Two small gears per hand, 1,200 a year, link the stages of the planetary gear in an electric prosthetic hand. Each is driven by a carrier disc 2 mm thick and turns three planets of 18 teeth, module 0.3 and 3 mm wide, whose axes lie 4.59 mm from its own, inside a fixed ring of 48 teeth; the stage must reduce 5 to 1. From this disc to the next carrier there are 3.1 mm, the torque reaches 0.18 N m with one planet taking up to 40 % of it, and everything runs in grease.

A ratio of 1 + 48/z = 5 gives 12 teeth. So few would be undercut by the hob, and a profile shift of 0.3 just prevents it. It also suits the planets' distance, which is 0.09 mm more than the plain 4.5 mm.

The core under the teeth is only 3 mm thick, too little for a separate hub or key. So the teeth run the whole length, and the carrier grips them as a spline. The length is 4.8 mm: 2 mm in the carrier and 2.8 mm among the planets, which leaves 0.3 mm to the next carrier.

At 1.8 mm radius, 0.18 N m is 100 N, so one tooth may bear 40 N. That calls for hard flanks on a tough core: 16MnCr5, turned, hobbed and case-hardened. Both ends have a 0.2 mm chamfer, which leads the piece into its press fit and into mesh.

CAD program (build123d, mm):

```python
"""Sun."""

from math import acos, cos, degrees, pi, radians, sin, tan
from build123d import *

def polar(r, angle, about=(0, 0)):
    return (about[0] + r * cos(radians(angle)), about[1] + r * sin(radians(angle)))


PLANET_MODULE = 0.3
SUN_TEETH = 12
SUN_SHIFT = 0.3
BACKLASH, FINE_BACKLASH = 0.04, 0.02
RING_D = 17
TOOTH_EDGE = 0.2
SUN_L = 4.8


def half_section(*corners):
    """A turned piece's half section in the XZ plane, from corners (diameter, z) or (diameter, z, chamfer)."""
    points = []
    for before, here, after in zip(corners[-1:] + corners[:-1], corners, corners[1:] + corners[:1]):
        at = Vector(here[0] / 2, here[1])
        points += [at + (Vector(c[0] / 2, c[1]) - at).normalized() * here[2] for c in (before, after)] if len(here) > 2 else [at]
    with BuildSketch(Plane.XZ, mode=Mode.PRIVATE) as section:
        with BuildLine():
            Polyline(*points, close=True)
        make_face()
    return section.sketch


def tip_d(module, teeth, shift=0.0):
    return module * (teeth + 2 + 2 * shift)


def root_d(module, teeth, shift=0.0):
    return module * (teeth - 2.5 + 2 * shift)


def gear(module, teeth, shift=0.0, backlash=BACKLASH, ends=None):
    """An involute spur gear of 20 degrees, with a tooth on +X. ends: root and tip diameter, if not the usual ones."""
    pitch, angle = module * teeth / 2, radians(20)
    base, (root, tip) = pitch * cos(angle), (d / 2 for d in ends or (root_d(module, teeth, shift), tip_d(module, teeth, shift)))
    involute = lambda r: tan(acos(base / r)) - acos(base / r)
    thick = module * (pi / 2 + 2 * shift * tan(angle)) - backlash
    half = lambda r: degrees(thick / (2 * pitch) + involute(pitch) - involute(max(r, base)))
    radii = [root + (tip - root) * k / 4 for k in range(5)]
    with BuildLine(mode=Mode.PRIVATE) as tooth:
        Spline([polar(r, -half(r)) for r in radii])
        ThreePointArc(polar(tip, -half(tip)), (tip, 0), polar(tip, half(tip)))
        Spline([polar(r, half(r)) for r in radii[::-1]])
        ThreePointArc(polar(root, half(root)), polar(root, 180 / teeth), polar(root, 360 / teeth - half(root)))
    return Sketch([Face(Wire([edge.rotate(Axis.Z, k * 360 / teeth) for k in range(teeth) for edge in tooth.edges()]))])


def sun_teeth():
    return gear(PLANET_MODULE, SUN_TEETH, SUN_SHIFT, FINE_BACKLASH)


def sun_section():
    tip = tip_d(PLANET_MODULE, SUN_TEETH, SUN_SHIFT)
    return half_section((0, 0), (tip, 0, TOOTH_EDGE), (tip, SUN_L, TOOTH_EDGE), (0, SUN_L))


with BuildPart() as sun:
    revolve(sun_section(), Axis.Z)
    with BuildSketch():
        Circle(RING_D / 2)
        add(sun_teeth(), mode=Mode.SUBTRACT)
    extrude(amount=SUN_L, mode=Mode.SUBTRACT)

result = sun.part
```
